In the little finger of a prosthetic hand, one link makes the outer segment bend along with the knuckle. Please design that link.

Take the knuckle axis as datum, with the finger straight along x and y toward the back. One 2.01 mm hardened pin is fixed in the knuckle housing at (10.89, 1.53). The other sits in the outer segment at (39.0, -8.5) and turns with it about the middle joint at (34.5, 0). As the knuckle closes by 90°, the outer segment bends by 103°.

Both ends run in slots 1.8 mm wide. The housing's slot has a round floor, 8.8 mm from the knuckle axis. Keep clear of a coil spring round the middle joint that reaches 4.55 mm from its axis.

A heavy bag pulls the link with up to 210 N. Play shows at the fingertip, so keep it small. Sweat gets in. Yearly need: 200.

The two pins stand 29.84 mm apart, which sets the hole distance. A flat bar does the job, laser-cut from 1.5 mm stainless 301 so that it runs freely in the slots and resists sweat. The holes are reamed to 2.05 mm, leaving 0.04 mm of play on each pin.

A straight bar would not work. With the finger shut, its edge would pass 7.5 mm from the knuckle axis, inside the slot's floor at 8.8 mm. So the bar bows outward by 2.6 mm near the housing. Near the other end it bows up to 1.5 mm the opposite way, which gives the spring's coil more room when the finger is open.

The bar is 3.2 mm wide. At the large bow, 210 N bends it with 210 × 2.6 / 2.56 = 213 MPa and pulls it with 44 MPa, which this hard-rolled steel bears easily. The eyes are 4 mm across, and their weakest section of 2.9 mm² sees 72 MPa.

The model, in OpenSCAD:

```openscad
// Little link. The origin is the centre of the hole for the housing's pin, at half thickness; x runs to the other hole, and y toward the back.

$fn = 96;
eps = 0.01;

FIRST_LENGTH = 34.5;
ANCHOR_R = 11;
ANCHOR_ANGLE = 8;
LINK_PIN = [4.5, -8.5];
PIN_D = 2;
LINK_T = 1.5;
LINK_W = 3.2;
LINK_EYE_R = 2;
LINK_PLAY = 0.05;
LINK_BOWS = [[7.5, 2.6], [-9, -1.1]];

function polar(radius, degrees, centre = [0, 0]) =
    centre + radius * [cos(degrees), sin(degrees)];

ANCHOR = polar(ANCHOR_R, ANCHOR_ANGLE);

function link_length() = norm([FIRST_LENGTH, 0] + LINK_PIN - ANCHOR);

// Cubic through four points, with the chord lengths as parameters
function cubic(p, t, u) =
    let (
        d01 = (p[1] - p[0]) / (t[1] - t[0]),
        d12 = (p[2] - p[1]) / (t[2] - t[1]),
        d23 = (p[3] - p[2]) / (t[3] - t[2]),
        d02 = (d12 - d01) / (t[2] - t[0]),
        d13 = (d23 - d12) / (t[3] - t[1]),
        d03 = (d13 - d02) / (t[3] - t[0])
    )
    p[0] + (u - t[0]) * (d01 + (u - t[1]) * (d02 + (u - t[2]) * d03));

// Band of constant width along the cubic; its ends lie within the eyes
module curved_bar(p, width, steps = 120) {
    t1 = norm(p[1] - p[0]);
    t2 = t1 + norm(p[2] - p[1]);
    t3 = t2 + norm(p[3] - p[2]);
    t = [0, t1, t2, t3];

    function side(u, distance) =
        let (d = cubic(p, t, u + eps) - cubic(p, t, u - eps))
        cubic(p, t, u) + distance * [-d[1], d[0]] / norm(d);

    polygon(concat(
        [for (i = [0 : steps]) side(t3 * i / steps, -width / 2)],
        [for (i = [steps : -1 : 0]) side(t3 * i / steps, width / 2)]
    ));
}

module link() {
    length = link_length();
    middle = concat(
        [[0, 0]],
        [for (b = LINK_BOWS) [(b[0] + length) % length, b[1]]],
        [[length, 0]]
    );
    linear_extrude(height = LINK_T, center = true)
        difference() {
            union() {
                curved_bar(middle, LINK_W);
                for (x = [0, length])
                    translate([x, 0]) circle(r = LINK_EYE_R);
            }
            for (x = [0, length])
                translate([x, 0]) circle(r = (PIN_D + LINK_PLAY) / 2);
        }
}

link();
```
